A photomultiplier must see light from one slit and nothing else. This housing holds it against the outside of the slit's plate.

Datum: the slit's centre on the plate; y runs along the tube, x across it. The tube's window faces the slit, 51 mm from the seat of its socket, and the tube reaches 82 mm in from that seat. Around it goes a bonded magnetic shield, 32.8 mm outside. The socket has a 38 mm square flange with two M3 screws at opposite corners, 15 mm from the tube's axis each way. The plate offers two holes for M3 screws at x 15, y ±20. A 35 mm square motor is centred at x -38, so nothing may pass x -20.5. The slit measures up to 4 x 8 mm. 300 a year.

A single stray photon path ruins the reading, so I want no seams: one block of 6061-T6, bored from one end and black anodised.

The bore is 33 mm, a slip fit for the shield, and 84 mm deep, which leaves a 3 mm floor beyond the tube's end. The block is 38 mm square and 87 long. That matches the socket's flange and stays 1.5 mm clear of the motor. Its sides are only 2.5 mm thick at the middle, too little for a thread, so all four screws go where the square leaves metal outside the round bore. Their holes are blind and let no light through.

A 16 mm window opposite the slit passes the 4 x 8 mm patch with room for it to spread on its way to the tube.

The part in build123d (millimetres):

```python
"""Detector housing."""

from typing import NamedTuple
from build123d import *

UP = Rot(0, 0, 0)
FRONT = Rot(90, 0, 0)
PITCH = {2: 0.4, 3: 0.5, 4: 0.7, 5: 0.8, 6: 1, 14: 1, 22: 1, 27: 0.75}
CUT, BOTH = Mode.SUBTRACT, (-1, 1)


class Holes(NamedTuple):
    """Like holes; each place is a mouth, its z out of the metal. kind: drill, flat (a flat floor), ream, bore, tap or sink."""
    places: list
    d: float
    depth: float
    kind: str = "drill"
    blind: bool = False


def spots(way, points):
    return [Pos(*p) * way for p in points]


def within(frames, places):
    return [f * p for f in frames for p in places]


CAN, CAN_Y, CAN_BORE = 38, (-51, 36), 33
CAN_SCREWS = spots(UP, [(15, s * 20, 0) for s in BOTH])
SOCKET = Pos(0, CAN_Y[0], -CAN / 2) * FRONT
SOCKET_SCREWS = spots(UP, [(s * 15, s * 15, 0) for s in BOTH])
CAN_DEEP, WINDOW_D = 84, 16


def block(x0, x1, y0, y1, z0, z1, mode=Mode.ADD):
    with Locations((x0, y0, z0)):
        Box(x1 - x0, y1 - y0, z1 - z0, align=Align.MIN, mode=mode)


def rod(d, z0, z1, mode=Mode.ADD):
    with Locations((0, 0, (z0 + z1) / 2)):
        Cylinder(d / 2, z1 - z0, mode=mode)


def turned(outline, mode=Mode.ADD):
    """A closed outline of radius and z, revolved about z."""
    revolve(Plane.XZ * Face(Wire.make_polygon(outline)), Axis.Z, mode=mode)


def pierce(*sets):
    for h in sets:
        with Locations(*h.places):
            rod(h.d, -h.depth, 0.5, CUT)
            if h.blind and h.kind != "flat":  # down to the drill's point
                pitch = PITCH[h.d] if h.kind == "tap" else 0
                r, floor = (h.d - pitch) / 2, -h.depth - 2 * pitch
                with BuildPart() as point:
                    turned([(0, 0), (r, 0), (r, floor), (0, floor - 0.6 * r)])
                add(point.part, mode=CUT)
            if h.kind == "sink":
                Cone(0, h.d, h.d, align=(Align.CENTER, Align.CENTER, Align.MAX), mode=CUT)


CAN_HOLES = [Holes([SOCKET], CAN_BORE, CAN_DEEP, "flat", True), Holes(within([SOCKET], SOCKET_SCREWS), 3, 7, "tap", True), Holes([UP], WINDOW_D, 10), Holes(CAN_SCREWS, 3, 6.5, "tap", True)]

with BuildPart() as can:
    block(-CAN / 2, CAN / 2, *CAN_Y, -CAN, 0)
    pierce(*CAN_HOLES)

result = can.part
```
